- Carries a rail cart's battery and draws out sideways on two slides.
- Eight blocks, 180 x 260 x 250 high and 33 kg each, stand in two rows of four. Soft strips at the sides are squeezed to 8 mm.
- Lengthways the pack, its strips and two end bars need 786 mm.
- The slides' faces stand 548 apart. Their axis is 90 above the girder's flange, over which the tray passes without touching.
- Each slide has four 6.6 mm holes, at -108, 52, 212 and 372 from the tray's middle, plus toward the back.
- All that it carries comes to 290 kg.
- Blocks lift straight out.
- Dusty hall, some battery acid.

Two rows of 260 mm blocks and two 8 mm strips need 536 mm. The slides leave 548, so 6 mm is left for each wall. One 6 mm sheet of S235, laser cut and folded to a U 800 mm long, fills this exactly.

The floor spans 536 mm. The blocks put 3.24 N on each millimetre of its length, which gives 36 MPa and a sag under 2 mm. The underside runs 6 mm above the girder's flange, so about 4 mm is left under the sagging floor; the slides' own sag is to be tested.

The walls are 200 mm high and back the strips at the blocks' half height. Eight M6 threads are tapped straight into them, 84 mm above the underside, because nobody could hold a nut in the 8 mm beside the blocks. The screws sit toward the back, so the weight also turns the tray about them; the worst one bears about 0.8 kN. Paint guards against acid.

CAD program (FreeCAD, mm):

```python
"""Battery tray. Its underside lies on z = 0, 6 above the girder's flange; x runs from its middle toward the back."""

import math
import FreeCAD as App
import Part
from FreeCAD import Vector

GAUGE = 1435
RAIL_HEAD = 51
CLEARANCE = 50
RAIL_Z = 20  # the rail heads lie this far above the tips of the wheel flanges
TRACK = (GAUGE + RAIL_HEAD) / 2
GIRDER_W = 250
WEB_OUT = TRACK + GIRDER_W / 2
BELLY = RAIL_Z + CLEARANCE
SOLE = BELLY + 30  # top of the bottom flange
BLOCK_L = 260
BLOCK_PLAY = 8
TRAY_L, TRAY_H, TRAY_T, TRAY_R, TRAY_Z, TRAY_GAP = 800, 200, 6, 8, SOLE + 6, 2
TRAY_W = 2 * (BLOCK_L + BLOCK_PLAY + TRAY_T)
TRAY_X = TRAY_L / 2 - TRAY_GAP - WEB_OUT  # its middle, when shut
TRAY_SLIDE_Z = SOLE + 90
TRAY_RUNNER_HOLES = (290, 450, 610, 770)


def folded_u(width, height, t, r):
    """Section of a folded U, outside sizes."""
    y, z = width / 2 - t - r, t + r  # centre of the bends
    edges = []
    # along the outside from -y to +y, then back along the inside
    for radius, side in ((r + t, -1), (r, 1)):
        leg, bottom = y + radius, z - radius
        k = radius * math.sqrt(0.5)
        top_1 = Vector(0, side * leg, height)
        leg_1 = Vector(0, side * leg, z)
        mid_1 = Vector(0, side * (y + k), z - k)
        bottom_1 = Vector(0, side * y, bottom)
        bottom_2 = Vector(0, -side * y, bottom)
        mid_2 = Vector(0, -side * (y + k), z - k)
        leg_2 = Vector(0, -side * leg, z)
        top_2 = Vector(0, -side * leg, height)
        tip = Vector(0, -side * (width - t - leg), height)
        edges += [
            Part.LineSegment(top_1, leg_1).toShape(),
            Part.Arc(leg_1, mid_1, bottom_1).toShape(),
            Part.LineSegment(bottom_1, bottom_2).toShape(),
            Part.Arc(bottom_2, mid_2, leg_2).toShape(),
            Part.LineSegment(leg_2, top_2).toShape(),
            Part.LineSegment(top_2, tip).toShape(),
        ]
    return Part.Face(Part.Wire(edges))


TRAY_SCREW_X = [x - WEB_OUT - TRAY_X for x in TRAY_RUNNER_HOLES]

section = folded_u(TRAY_W, TRAY_H, TRAY_T, TRAY_R)
section.translate(Vector(-TRAY_L / 2, 0, 0))
tray = section.extrude(Vector(TRAY_L, 0, 0))
for x in TRAY_SCREW_X:
    start = Vector(x, -TRAY_W, TRAY_SLIDE_Z - TRAY_Z)
    tray = tray.cut(Part.makeCylinder(6 / 2, 2 * TRAY_W, start, Vector(0, 1, 0)))  # M6

result = tray
Part.show(result)
```
